Each side of a model tank car has a handrail that runs the length of the tank and round to the middle of both ends. Measure from the tank's axis at mid-length.

- At each end, a slot 1.9 mm wide and 1.0 mm high, centred 5.3 mm above the axis, opens in a face 78.3 mm from the middle and goes right through into the hollow tank. It is shared with the rail of the other side.
- Along the side, notches 1.1 mm high, open outward, stand at 33 and 66 mm either way from the middle, at the same height. Their floors are 16.55 mm from the centre plane.
- The tank's side is at most 15.9 mm from the centre plane at this height.
- It goes on after painting, without tools or glue, and must not fall off.
- Fingers push it up or down with 2 N; it must spring back.
- Indoor use. 40,000 a year.

The 2 N push decides the material. Midway over the 66 mm span it bends a 0.8 mm wire to about 2 × 66/4/0.05 = 660 MPa. Mild steel would stay bent; spring steel wire returns. It is formed on a wire machine, all in one plane, and blackened.

The rail is a long U with a hook at each end. The hooks stand 0.45 mm from the centre plane, so that two rails share a slot, and reach 2.6 mm past its face. To fit it, each end is sprung outward by that much. If the long side could bow freely, this would bend it to only 200,000 × 0.4 × 2.6/(16.65 × 79.7) = 157 MPa; the lugs stop most of that bow, so the real stress is higher, to be tested.

The side runs 17.1 mm out, clear of the tank, and rests in the notches. All four bends have a 1.6 mm centre-line radius.

The model, in FreeCAD:

```python
"""Handrail. z = 0 is the plane of the wire's centre line, 5.3 mm above the tank's axis."""

import FreeCAD as App
import Part
from FreeCAD import Vector

RAIL_D = 0.8
RAIL_X = 17.1
RAIL_Y = 79.7
RAIL_BEND = 1.6  # the tightest bend of spring wire
HOOK_X, HOOK_L = 0.45, 4


def line(x1, y1, x2, y2):
    return Part.makeLine(Vector(x1, y1, 0), Vector(x2, y2, 0))


def bend(x, y, start):
    return Part.makeCircle(RAIL_BEND, Vector(x, y, 0), Vector(0, 0, 1), start, start + 90)


# centres of the bends
left = HOOK_X + RAIL_BEND
right = RAIL_X - RAIL_BEND
end = RAIL_Y - RAIL_BEND

path = Part.Wire([
    line(HOOK_X, HOOK_L - RAIL_Y, HOOK_X, -end),
    bend(left, -end, 180),
    line(left, -RAIL_Y, right, -RAIL_Y),
    bend(right, -end, 270),
    line(RAIL_X, -end, RAIL_X, end),
    bend(right, end, 0),
    line(right, RAIL_Y, left, RAIL_Y),
    bend(left, end, 90),
    line(HOOK_X, end, HOOK_X, RAIL_Y - HOOK_L),
])
profile = Part.Wire(
    Part.makeCircle(RAIL_D / 2, Vector(HOOK_X, HOOK_L - RAIL_Y, 0), Vector(0, -1, 0))
)
rail = path.makePipeShell([profile], True, False)

result = rail
Part.show(result)
```
